This shaft hangs from a 30 W, 3,200 rpm motor and drives two impellers in a bath of water or water-glycol, between -15 and 30 °C. All heights are below the motor's mounting face.

The motor's own shaft is 4.97 mm in diameter and ends 20 mm down, with a flat 2 mm from its axis. The motor's pilot projects 2 mm. A side opening 6.5 mm down admits a key. A 12 mm lip seal touches our shaft 14.5 mm down.

The impellers are 9 mm high, at 111.5 to 120.5 mm and 134.5 to 143.5 mm. Their bores are 8.1 mm with a flat 3.05 mm from the axis. Each has only 1 mm of room below it, and the lower one also above. A loose sleeve, 8.1 mm bore and 14 mm long, fills the space between them and runs in a guide bearing. The tank's floor is 153 mm down. Plan for 2,000 a year.

The torque is small: 30 W / (3,200 x 2π / 60) = 0.09 N m, or about 1 MPa of shear in an 8 mm seat. The seal and the motor's shaft set the sizes instead.

I turn it from 304 stainless steel, which stays wet for life. Bare, it is too soft for the lip: 304 has about 200 HB, under 20 HRC, and a lip seal wants about 45 HRC, or it wears a groove in the shaft. So I turn the lip's track to 11.9 mm, from 12 to 17 mm below the motor's face, and give it 0.05 mm of hard chromium, ground to 12 mm over the plating. The chromium has about 900 HV, where 45 HRC is about 450 HV. It lies flush with the steel, so no step cuts the lip in assembly. The upper end has a 5 mm bore, 17.5 mm deep. The motor's shaft stands on its floor, and that fixes the impellers' height within their 1 mm gaps. Around the bore 3.5 mm of metal remains for the M4 set screw. The top ends 2.5 mm below the motor's face, clear of the pilot.

Below, a 7.95 mm seat 30 mm long carries the 32 mm stack of impeller, sleeve and impeller (9 + 14 + 9) against a shoulder. One milled flat, 3 mm from the axis, drives both. The 6 mm end for an M6 nut starts 2 mm inside the lower impeller, so the nut clamps the stack and not the end of the seat.

The part in CadQuery (millimetres):

```python
"""Pump shaft, upright: z = 0 is the lower impeller's underside, 143.5 mm below the motor's face.

COVER_Z, MOTOR_Z and the like are heights above the bench.
"""

import cadquery as cq

SHEET = 1.5
COVER_Z = 402
COVER_TOP = COVER_Z + SHEET
PUMP_Z = 268
PUMP_WALL = 2
IMPELLER_H = 9
SHAFT_D = 12  # also over the lip track's 0.05 of hard chromium, from z = 126.5 to 131.5
SEAT_D = 8
SEAT_FLAT = 3
VOLUTE_H = 13
PLENUM_H = 10
RUN_GAP = 1
DIVIDER_Z = PUMP_Z + VOLUTE_H
PLENUM_Z = DIVIDER_Z + PUMP_WALL
IMPELLER_ZS = (PUMP_Z + PUMP_WALL + RUN_GAP, PLENUM_Z + PLENUM_H + RUN_GAP)
MOTOR_Z = COVER_TOP + 11
MOTOR_SHAFT_L = 20
SHAFT_TOP = MOTOR_Z - 2.5
SET_SCREW_Z = MOTOR_Z - 6.5
SEAT_L = IMPELLER_ZS[1] + IMPELLER_H - IMPELLER_ZS[0]
SHAFT_L = SHAFT_TOP - IMPELLER_ZS[0]
SHAFT_END = [(4.6, -6.5), (6, -5.8), (6, 2), (7.95, 2), (7.95, SEAT_L), (SHAFT_D - 1, SEAT_L), (SHAFT_D, SEAT_L + 1)]
MOTOR_BORE = (5, SHAFT_TOP - MOTOR_Z + MOTOR_SHAFT_L)  # the motor's shaft stands on its floor, which sets the impellers' gaps


def turned(outline):
    """A piece turned to its outline."""
    return (
        cq.Workplane("XZ")
        .polyline([(d / 2, z) for d, z in outline])
        .close()
        .revolve(360, (0, 0), (0, 1))
    )


bore, floor = MOTOR_BORE[0], SHAFT_L - MOTOR_BORE[1]
shaft = turned([(0, SHAFT_END[0][1]), *SHAFT_END, (SHAFT_D, SHAFT_L), (bore, SHAFT_L), (bore, floor + 0.5), (bore - 0.2, floor + 0.5), (bore - 0.2, floor), (0, floor)])

seat_flat = (
    cq.Workplane("XY", origin=(SEAT_FLAT, 0, 0))
    .box(SEAT_D - SEAT_FLAT, 2 * SEAT_D, SEAT_L, centered=(False, True, False))
)
set_screw = (
    cq.Workplane("YZ", origin=(0, 0, SET_SCREW_Z - IMPELLER_ZS[0]))
    .circle(4 / 2)
    .extrude(SHAFT_D)
)

result = shaft.cut(seat_flat).cut(set_screw)
```
